This body of a network jack, 1,000,000 a year, snaps from behind into a 14.7 x 19.3 mm opening in a 1.5 mm panel, shows a 14.5 x 16 mm face and releases by finger, indoors and to UL 94 V-0. From the middle of the face's lower edge (y back, z up), its plug port is 11.9 mm wide from z = 4.2 to 11, and the plug's nose must stop at y = 10.7 under 20 N; a door with 1.8 mm pivot bores at y = z = 1.9 swings inward, its middle on an 8.74 mm radius, carries a coil spring of 2.2 mm bore, and when open pulls forward with 50 N through a 5 mm wide ledge at y = 9, reaching down to z = 0.2. Eight contact tips, 0.4 mm wide at 1.02 mm pitch, need aligning at y = 1.65; their 11.8 mm wide carrier enters from behind, and a rear housing's side barbs, 4.4 mm wide, catch at y = 14.9, z = 9. The barbs' tongues lie outside x = ±7.15, reach forward to y = 14 and are 10.6 mm high there, 11.3 mm at y = 16.7; the rear housing's foot, 14.3 mm wide and up to z = 1, reaches to y = 13.8. It holds a 1.6 mm circuit board with its front at y = 16.7 and its top at z = 18.25; the tails of the wire terminals' blades stand out of the board to y = 16.35, the upper row at z = 16.25. The carrier's two front noses need shelves at z = 13.

The panel snap, the two plug forces and the flame rating point to one moulding in ABS V0, with four slides for what the cavity and core can't form. The panel latch is 12.8 mm wide, necked to 10.6 mm at its root, where it is 1.29 mm thick, and its hook must dip 0.85 mm. A rigid root would take the strain to about 3%, so slots and windows beside it let the root wall bend too.

The plug's nose meets a wall 6.3 mm wide, relieved at its foot for the door's tip. Two 1.2 mm gussets and a thicker floor carry the push: 20 N x 4.95 mm on 3.75 mm³ is 26 MPa.

A window in the floor takes the door's ledge, at 50 / (5 x 0.83) = 12 MPa. Comb teeth behind the face leave 0.07 mm on each side of a contact tip. One pivot boss steps up to 1.9 mm as the spring's arbor. Side windows catch the rear housing's barbs.

The part in CadQuery (millimetres):

```python
"""Front housing."""

from math import radians, tan

import cadquery as cq

WALL, DRAFT, SHUT_OFF = 1, 0.5, 3
SLOPE = tan(radians(DRAFT))
GAP, PLAY = 0.05, 0.2  # at seams; between mouldings that move
EDGE_R, CORNER_R, ROOT_R = 0.2, 0.4, 0.6
NOSE_W, NOSE_H, NOSE_L = 14.5, 16, 10
BODY_W, BODY_H, POST_Y, SEAM_Y = 16.5, 19.6, 14, 16.7
LATCH_W = 12.8
LATCH_Z = 18.4
LATCH_TIP_Y = 5.5
LATCH_TIP_T = 0.45
LATCH_ROOT_Y = 15.3
OPENING_H = 19.3
HOOK_Y, HOOK_Z, HOOK_H, HOOK_LAND = 8, OPENING_H + GAP, 0.8, 0.3
NECK_W, NECK_Y, NECK_END_Y, VENT_Y, VENT_Z = 10.6, 12.5, 15.5, 13, 17.7
LABEL_W, LABEL_Z, LABEL_H, LABEL_DEEP, LABEL_TAPER = 12.4, 12.2, 2.7, 0.25, 10
FOOT = 1.2
FOOT_Y = 13.8
LIP_W, LIP_Y = 10, 5.5  # fixed lip under the nose
PORT_W, PORT_H, PORT_TOP = 11.9, 6.8, 11
CHANNEL_W = 6.3
CATCH_Y = 2.4
NOSE_ROOM = 8.3
BACKSTOP_Y, BACKSTOP_Z, BACKSTOP_T, BACKSTOP_RELIEF, SOLE_T = CATCH_Y + NOSE_ROOM, 7.8, 1.2, 0.3, 0.8
CHEEK_X, CHEEK_H, CHEEK_L = -5.3, 2.8, 3
FACE_T, CEILING, FLOOR_T, FLOOR_Y = 1.4, 14.6, 1.1, 5
SILL_Y, SILL_T, SILL_L = 3.9, 0.45, 0.4  # closes the floor behind the shutter's heel
SHELF_W, SHELF_Z, SHELF_L = 1, 13, 2.8  # for the carrier's noses
TOOTH_W, TOOTH_TIP_W, TOOTH_Y, TOOTH_LEAD = 0.48, 0.24, 2.3, 0.3  # comb for the contacts' tips
HINGE_Y = 1.9
HINGE_Z = 1.9
BOSS_D = 1.6
BOSS_IN = 0.7
BOSS_CHAMFER = 0.2
ARBOR_D, ARBOR_X, WEB_X = 1.9, 5, 4.6
LEDGE_W = 5
LEDGE_Z = 9
LEDGE_L = 1.2
WAYS, PITCH = 8, 1.02
BOARD_T = 1.6
BOARD_BACK = SEAM_Y + BOARD_T
TRAY_X, TONGUE_Z, TONGUE_H, TONGUE_TAPER = 7.15, 9, 10.6, 0.35
BARB_W = 4.4
BARB_Y = 14.9


def outline(corners):
    """Sketches a polygon; a third number rounds the corner."""
    points = [corner[:2] for corner in corners]
    sketch = cq.Sketch().polygon(points + points[:1])
    for u, v, r in (corner for corner in corners if len(corner) == 3):
        sketch = sketch.reset().vertices(cq.selectors.NearestToPointSelector((u, v, 0))).fillet(r)
    return sketch.reset()


def both_sides(half):
    """Completes corners that are symmetric about their second axis."""
    return half + [(-u, *rest) for u, *rest in reversed(half)]


def pad(width, z0, z1, y0, y1, x=0, taper=0):
    """Extrudes a rectangle from y0 to y1, narrowing by the taper."""
    height = abs(z1 - z0)
    base = cq.Workplane("XZ", origin=(x, y0, (z0 + z1) / 2)).rect(width, height)
    if taper == 0:
        return base.extrude(y0 - y1)
    narrowing = 2 * abs(y1 - y0) * tan(radians(taper))
    return base.workplane(offset=y0 - y1).rect(width - narrowing, height - narrowing).loft(ruled=True)


def rib(corners, x0, x1):
    """Extrudes a side outline of (y, z) corners from x0 to x1."""
    return cq.Workplane("YZ", origin=(x0, 0, 0)).placeSketch(outline(corners)).extrude(x1 - x0)


def on_hinge(d, x0, x1):
    """Extrudes a circle about the shutter's axis from x0 to x1."""
    return cq.Workplane("YZ", origin=(x0, HINGE_Y, HINGE_Z)).circle(d / 2).extrude(x1 - x0)


def nose_top(y):
    return NOSE_H + (y - NOSE_L / 2) * SLOPE


def tongue(gap):
    """Side outline of the rear housing's tongue, or with a gap that of its recess."""
    tip, root = TONGUE_H / 2 + gap, TONGUE_H / 2 + TONGUE_TAPER + gap
    return [(POST_Y - gap, TONGUE_Z - tip), (SEAM_Y, TONGUE_Z - root), (SEAM_Y, TONGUE_Z + root), (POST_Y - gap, TONGUE_Z + tip)]


def latch_slots():
    """The slots that free the latch's neck and run down into the chamber."""
    inner, outer = NECK_W / 2, LATCH_W / 2 + PLAY
    neck, vent = (
        cq.Workplane("XY", origin=(0, 0, BODY_H))
        .placeSketch(outline([(inner, y), (outer, y), (outer, NECK_END_Y), (inner, NECK_END_Y, ROOT_R)]))
        .extrude(z - BODY_H, taper=DRAFT)
        for y, z in ((NECK_Y, LATCH_Z - WALL), (VENT_Y, CEILING - PLAY))
    )
    return neck.union(vent).mirror("YZ", union=True)


def vents():
    """The windows from the foot of those slots to the board; they leave the latch's root free to give."""
    width = (LATCH_W - NECK_W) / 2 + PLAY
    window = pad(width, CEILING, VENT_Z, POST_Y, SEAM_Y, x=(NECK_W + width) / 2, taper=-DRAFT)
    return window.mirror("YZ", union=True)


def floor_openings():
    """The openings in the front housing's floor"""
    ledge_y, top = HINGE_Y - HINGE_Z + LEDGE_Z, FLOOR_T + GAP
    return (
        cq.Workplane("XY")  # lets the wall spread as the shutter snaps in
        .placeSketch(outline([(-PORT_W / 2, CHEEK_L), (CHEEK_X, CHEEK_L), (CHEEK_X, HOOK_Y, ROOT_R / 2), (-PORT_W / 2, HOOK_Y, ROOT_R / 2)]))
        .extrude(top)
        .union(pad(LEDGE_W + 2 * PLAY, 0, top, ledge_y - GAP, ledge_y + LEDGE_L + 2 * PLAY))  # for the shutter's ledge
        .union(pad(2 * (TRAY_X + GAP), 0, WALL + GAP, FOOT_Y - GAP, SEAM_Y))  # for the rear housing's foot
    )


def barb_catches():
    """The windows in the front housing that the tongues' barbs catch in, with room for a thick board"""
    half = BARB_W / 2 + PLAY
    catch = pad((BODY_W - PORT_W) / 2, TONGUE_Z - half, TONGUE_Z + half, POST_Y - GAP, BARB_Y + PLAY, x=(BODY_W + PORT_W) / 4)
    return catch.mirror("YZ", union=True)


def backstop():
    """The wall that stops the plug's nose, its two gussets, and the sole that stiffens the floor under them"""
    back, end = BACKSTOP_Y + BACKSTOP_RELIEF + BACKSTOP_T, FOOT_Y - GAP
    return (
        pad(CHANNEL_W, 0, BACKSTOP_Z, BACKSTOP_Y, end, taper=DRAFT)
        .cut(pad(CHANNEL_W - 2 * BACKSTOP_T, 0, BACKSTOP_Z, back, end, taper=-DRAFT))
        .cut(rib([(back, BACKSTOP_Z), (end, BACKSTOP_Z / 2), (end, BACKSTOP_Z)], -CHANNEL_W / 2, CHANNEL_W / 2))
        .union(rib([(BACKSTOP_Y, GAP), (BACKSTOP_Y, -SOLE_T, CORNER_R), (end, -SOLE_T, CORNER_R), (end, GAP)], -TRAY_X, TRAY_X))
    )


def backstop_way():
    """The room before the backstop: its floor is drafted toward the face, and its end relieved for the shutter's tip"""
    foot_y, foot_z = BACKSTOP_Y + BACKSTOP_RELIEF, FLOOR_T - GAP
    face = [(foot_y, foot_z, BACKSTOP_RELIEF), (foot_y, FLOOR_T + WALL), (BACKSTOP_Y, PORT_TOP - PORT_H), (BACKSTOP_Y, PORT_TOP)]
    return pad(CHANNEL_W, 0, BACKSTOP_Z, foot_y, HINGE_Y, taper=-SHUT_OFF).intersect(
        rib([(0, foot_z - foot_y * SLOPE), *face, (0, PORT_TOP)], -PORT_W / 2, PORT_W / 2)
    )


# Nose with its label recess, collar and posts
lean = NOSE_L / 2 * SLOPE
plan = both_sides([(NOSE_W / 2 - lean, 0), (NOSE_W / 2 + lean, NOSE_L), (BODY_W / 2, NOSE_L, CORNER_R), (BODY_W / 2, SEAM_Y)])
housing = (
    rib([(0, 0), (SEAM_Y, 0), (SEAM_Y, BODY_H), (POST_Y + EDGE_R, BODY_H, ROOT_R), (POST_Y, nose_top(POST_Y), CORNER_R), (0, nose_top(0))],
        -BODY_W / 2, BODY_W / 2)
    .intersect(cq.Workplane("XY").placeSketch(outline(plan)).extrude(BODY_H))
)
housing = (
    housing.edges()
    .filter(lambda edge: edge.Center().y < NOSE_L - GAP and edge.Center().Length > GAP)  # the face's bottom edge stays sharp
    .fillet(EDGE_R)
)
label = (
    cq.Workplane("ZX", origin=(0, 0, LABEL_Z + LABEL_H / 2))
    .placeSketch(cq.Sketch().rect(LABEL_H, LABEL_W).vertices().fillet(EDGE_R).reset())
    .extrude(LABEL_DEEP, taper=LABEL_TAPER)
)
housing = housing.cut(label)

# Latch, tapered toward its hook, and the gap under it, the roof over the board, and the fixed lip
hook = [(HOOK_Y, HOOK_Z), (HOOK_Y, HOOK_Z + HOOK_H), (HOOK_Y - HOOK_LAND, HOOK_Z + HOOK_H, ROOT_R), (LATCH_TIP_Y, LATCH_Z + LATCH_TIP_T)]
root = [(LATCH_ROOT_Y, nose_top(LATCH_ROOT_Y), WALL), (LATCH_ROOT_Y, LATCH_Z - (LATCH_ROOT_Y - LATCH_TIP_Y) * SLOPE, ROOT_R)]
housing = (
    housing
    .union(rib([(LATCH_TIP_Y, LATCH_Z - PLAY), (SEAM_Y, LATCH_Z - PLAY), (SEAM_Y, BODY_H), (LATCH_ROOT_Y, BODY_H), *hook], -LATCH_W / 2, LATCH_W / 2))
    .cut(rib([(0, nose_top(0)), *root, (0, LATCH_Z + LATCH_TIP_Y * SLOPE)], -LATCH_W / 2, LATCH_W / 2))
    .union(pad(2 * (TRAY_X - GAP), LATCH_Z, BODY_H, SEAM_Y, BOARD_BACK - GAP))
    .union(rib([(LIP_Y, 0), (HOOK_Y - HOOK_LAND, -FOOT), (HOOK_Y, -FOOT), (HOOK_Y, 0)], -LIP_W / 2, LIP_W / 2))
)

# Chamber, port, room for the upper blades' tails, and recesses for the tongues
housing = (
    housing
    .cut(pad(PORT_W, FLOOR_T + (FLOOR_Y - FACE_T) * SLOPE, CEILING, FACE_T, SEAM_Y, taper=-DRAFT))
    .cut(pad(PORT_W, 0, PORT_TOP, 0, FACE_T))
    .cut(pad(PORT_W, CEILING, LATCH_Z, SEAM_Y, LATCH_ROOT_Y + WALL))
)
for side in (-1, 1):
    housing = housing.cut(rib(tongue(GAP), side * (TRAY_X - GAP), side * BODY_W / 2))
housing = housing.cut(latch_slots()).cut(vents()).cut(floor_openings()).cut(barb_catches())

# Backstop at the end of the port
housing = housing.union(backstop()).cut(backstop_way())

# Comb that lines the contacts' tips up with the plug, and shelves for the carrier
tooth = both_sides([(TOOTH_W / 2, FACE_T), (TOOTH_W / 2, TOOTH_Y - TOOTH_LEAD), (TOOTH_TIP_W / 2, TOOTH_Y)])
comb = (
    cq.Workplane("XY", origin=(0, 0, PORT_TOP))
    .placeSketch(cq.Sketch().rarray(PITCH, 1, WAYS + 1, 1).polygon(tooth + tooth[:1]).reset())
    .extrude(CEILING + GAP - PORT_TOP)
)
housing = housing.union(comb)
for side in (-1, 1):
    housing = housing.union(pad(SHELF_W + GAP, SHELF_Z - WALL, SHELF_Z, FACE_T, FACE_T + SHELF_L, x=side * (PORT_W - SHELF_W + GAP) / 2))

# Room for the shutter's heel, the cheek, and the pivot bosses; the long one steps up to the spring's arbor, which is flat below
sill = [(SILL_Y, 0), (SILL_Y, SILL_T), (SILL_Y + SILL_L, SILL_T), (FLOOR_Y, FLOOR_T)]
housing = (
    housing
    .cut(rib([(0, 0), *sill, (FLOOR_Y, HINGE_Z), (0, HINGE_Z)], CHEEK_X, PORT_W / 2))
    .union(rib([(0, 0), (CHEEK_L, 0), (CHEEK_L, CHEEK_H), (0, CHEEK_H)], -PORT_W / 2 - GAP, CHEEK_X))
    .union(on_hinge(ARBOR_D, PORT_W / 2 + GAP, ARBOR_X))
    .cut(pad(WALL, 0, FLOOR_T - GAP, 0, SILL_Y, x=(PORT_W - WALL) / 2))
)
for root_x, tip_x in ((CHEEK_X, CHEEK_X + PLAY + BOSS_IN), (ARBOR_X, WEB_X - BOSS_IN)):
    boss = (
        on_hinge(BOSS_D, root_x, tip_x)
        .edges(cq.selectors.NearestToPointSelector((tip_x, HINGE_Y, HINGE_Z)))
        .chamfer(BOSS_CHAMFER)
    )
    housing = housing.union(boss)

result = housing
```
